- Forms the first pumping chamber of a two-stage vane pump: 25 m³/h or more at 1,440 rpm, with a fifth in hand for losses.
- Datum: shaft axis, x towards inlet, y up; z from the front face.
- Rotor: 87.92 × 89.94 mm; needs 0.04 mm gap at the top, 0.06 mm end play. Its two vanes may stand out 16 mm.
- Front plate: inlet 20 mm at (38,44).
- Rear plate: gas leaves at (−22,52.5) through a 10 mm channel.
- Both plates: M8 tie bolts (±49,66), (±40,−60); 6 mm dowels (10,−68), (−36,54), 7 mm proud; ballast air (−45,40), 8 mm in the front plate and 4 mm in the rear; oil gallery (−6,−68).
- Surplus gas during pump-down leaves by a rubber flap on top: seat y=62, x −31 to 21, 24 mm wide, M4 screws at x=13, z=45±5.5.
- Oil bath outside, level at least y=69; box walls at x ±64.
- 12–80 °C. 2,400 a year.

Rotor and vane reach fix the bore: 44 mm above the axis and 60 mm below it, so 104 mm across, centred 8 mm low. With the vanes level, about 1,980 mm² is trapped. 2 × 1,980 × 90 mm × 1,440 a minute gives 30.8 m³/h.

It is sand-cast iron, with bore and end faces ground. The length of 90 mm gives the rotor its end play. Dowel holes lie within 0.025 mm of the bore, because an error there can come off the top gap.

The inlet port is a 20 mm slot cut 30 mm deep from the front face. The vane tips still ride on the other 60 mm of bore as they cross it. The outlet is a 10 mm slot, 14 mm deep, in the rear face.

A 14 mm port under the flap vents the surplus. Its milled seat lies 7 mm under the lowest oil level, so oil seals it. The flap's screw holes are blind and end above the bore, so they can't leak.

CAD program (build123d, mm):

```python
"""High vacuum stator."""

from collections import namedtuple
from math import radians, tan
from build123d import *

CUT = Mode.SUBTRACT
ON = (Align.CENTER, Align.CENTER, Align.MIN)
FRONT = (0, 0, -1)
BACK = (0, 0, 1)
UP = (0, 1, 0)
SIDES, DRILL_POINT, LEAD_SLOPE = (1, -1), 0.3, tan(radians(30))
Hole = namedtuple("Hole", "name how places out d depth pitch through lead", defaults=(0, False, 0))


def pairs(*places):
    """Each place and its mirror image across the pump's middle."""
    return [(s * x, *rest) for x, *rest in places for s in SIDES]


def level(z, places):
    return [(x, y, z) for x, y in places]


BORE_D = 104
OFFSET = 8
HIGH_L = 90
LOW_L = 26
HOUSING_L = 18
STACK_X, STACK_TOP, STACK_BOTTOM, STACK_SADDLE = 59, 76, -76, 65
STACK_OUTLINE = [(18, STACK_BOTTOM), (25, -70), (50, -70), (50, -47), (STACK_X, -25), (STACK_X, 7), (56, 17), (56, 47), (STACK_X, 56), (STACK_X, STACK_TOP), (39, STACK_TOP), (37, STACK_SADDLE)]
TIE_BOLTS, DOWELS, TAIL_DOWELS = pairs((49, 66), (40, -60)), [(10, -68), (-36, 54)], [(10, -68), (0, 53)]
DOWEL_SLIP = 6.02
DOWEL_PROUD = 7
INTAKE, INTAKE_D, TRANSFER, TRANSFER_D, CROSSING_Y, OUTFLOW_X = (38, 44), 20, (38, 47), 14, 52.5, -22
VALVE_SEAT_Y, VALVE_SEAT_W, EXHAUST_X, EXHAUST_D, FLAP_SCREW_X, FLAP_SCREW_Z = 62, 66, -20, 14, 13, 5.5
(SUCTION, DELIVERY), OIL_PORTS, OIL_PORT_W = pairs((20, 14)), pairs((9.5, 5.5)), 14  # the oil pump's ports, not cut in this part
STRAINER_AT = (24, -26)
RELIEF = (-27, -5)
DISTRIBUTOR = (-6, -68)
BALLAST = (-45, 40)


def drill(holes):
    """Cuts holes into the piece in work; a tap drill runs on three pitches, a reamer's drill 1 mm."""
    tools = []
    for h in holes:
        r, pilot, run_on = h.d / 2, (h.d - (h.pitch or 0.2)) / 2, h.depth + (3 * h.pitch or 1)
        end = [(0, -h.depth - DRILL_POINT * h.d * (h.how == "drill" and not h.through))]
        if h.how in ("tap", "ream") and not h.through:
            end = [(pilot, -h.depth), (pilot, -run_on), (0, -run_on - DRILL_POINT * 2 * pilot * (h.d <= 10))]
        mouth = [(r + LEAD_SLOPE * h.lead, 0), (r, -h.lead)] if h.lead else [(r, 0)]
        tool = Solid.revolve(half_section([(0, 0), *mouth, (r, -h.depth), *end]), 360, Axis.Z)
        tools += [Plane(p, z_dir=h.out).location * tool for p in h.places]
    add(tools, mode=CUT)


def channel(start, end, width, face, depth):
    """Cuts a round-ended slot into the end face at z = face."""
    a, b = Vector(start), Vector(end)
    with Locations(Plane((a + b) / 2 + (0, 0, face), b - a, BACK)):
        Box((b - a).length, width, 2 * depth, mode=CUT)
    with Locations(*level(face, (start, end))):
        Cylinder(width / 2, 2 * depth, mode=CUT)


def half_section(profile):
    """The half section of a round piece, from its (radius, height) corners."""
    return Face(Wire.make_polygon([(r, 0, z) for r, z in profile]))


def symmetric(right):
    return Face(Wire.make_polygon([*right, *[(-x, y) for x, y in right[::-1]]]))


def stack_casting(length, stock=0):
    """The outline that stators and plates share, drafted from a parting at half their length."""
    with BuildPart() as part:
        with BuildSketch(Plane.XY.offset(length / 2)) as outline:
            add(symmetric(STACK_OUTLINE))
            fillet(outline.vertices().filter_by(lambda v: abs(v.X) > 45), 9)
            fillet(outline.vertices().filter_by(lambda v: abs(v.X) < 45), 4)
        extrude(amount=length / 2 + stock, both=True, taper=1)
    return part.part


def tie_holes(length):
    return Hole("Tie bolts", "drill", level(length, TIE_BOLTS), BACK, 9, length, through=True)


def stator_dowels(length):
    ends = ((level(0, DOWELS), FRONT), (level(length, DOWELS if length == HIGH_L else TAIL_DOWELS), BACK))
    return [Hole("Dowels", "ream", places, out, DOWEL_SLIP, DOWEL_PROUD + 1.5) for places, out in ends]


def stator_holes(length):
    first = [Hole("Ballast passage", "drill", level(length, [BALLAST]), BACK, 8, length, through=True),
             *[Hole("Oil gallery, half way", "drill", level(z, [DISTRIBUTOR]), out, 5, length / 2 + 1) for z, out in ((0, FRONT), (length, BACK))]]
    second = [Hole("Oil gallery", "drill", level(length, [DISTRIBUTOR]), BACK, 4, length, through=True)]
    return [tie_holes(length), *(first if length == HIGH_L else second),
            Hole("Exhaust port", "flat", [(EXHAUST_X, VALVE_SEAT_Y, length / 2)], UP, EXHAUST_D, 30),
            Hole("Flap screws", "tap", [(FLAP_SCREW_X, VALVE_SEAT_Y, length / 2 + s * FLAP_SCREW_Z) for s in SIDES], UP, 4, 11, 0.7)]


CHANNELS = {
    HIGH_L: [("Inlet port", INTAKE, (INTAKE[0], 8), INTAKE_D, 0, 30), ("Outlet to the second stage", (OUTFLOW_X, CROSSING_Y), (OUTFLOW_X, 34), 10, HIGH_L, 14)],
    LOW_L: [("Inlet port", TRANSFER, (TRANSFER[0], 12), TRANSFER_D, 0, 12), ("Ballast jet", BALLAST, (BALLAST[0], 14), 3, 0, 1.5), ("Oil jet", DISTRIBUTOR, (-13, -57), 1.5, LOW_L, 0.3)],
    "middle": [("Crossing between the stages", (OUTFLOW_X, CROSSING_Y), (TRANSFER[0], CROSSING_Y), 10, 0, 14)],
    "housing": [("Suction port", OIL_PORTS[0], SUCTION, OIL_PORT_W, HOUSING_L, 4), ("Delivery port", OIL_PORTS[1], DELIVERY, OIL_PORT_W, HOUSING_L, 4),
                ("From the strainer", STRAINER_AT, (STRAINER_AT[0], 10), 10, HOUSING_L, 4),
                ("To the relief valve", DELIVERY, RELIEF, 6, 0, 3), ("To the distributor", RELIEF, DISTRIBUTOR, 6, 0, 3), ("From the tail seal to the bath", (10, 12), (34, 44), 3, 0, 1.5)],
}
length = HIGH_L

with BuildPart() as part:
    add(stack_casting(length))
    with Locations((0, VALVE_SEAT_Y + 5, 0)):
        Box(VALVE_SEAT_W, 10, length, align=ON, mode=CUT)
    with Locations((0, -OFFSET, 0)):
        Cylinder(BORE_D / 2, length, align=ON, mode=CUT)
    drill(stator_holes(length))
    drill(stator_dowels(length))
    for _, *slot in CHANNELS[length]:
        channel(*slot)

result = part.part
```
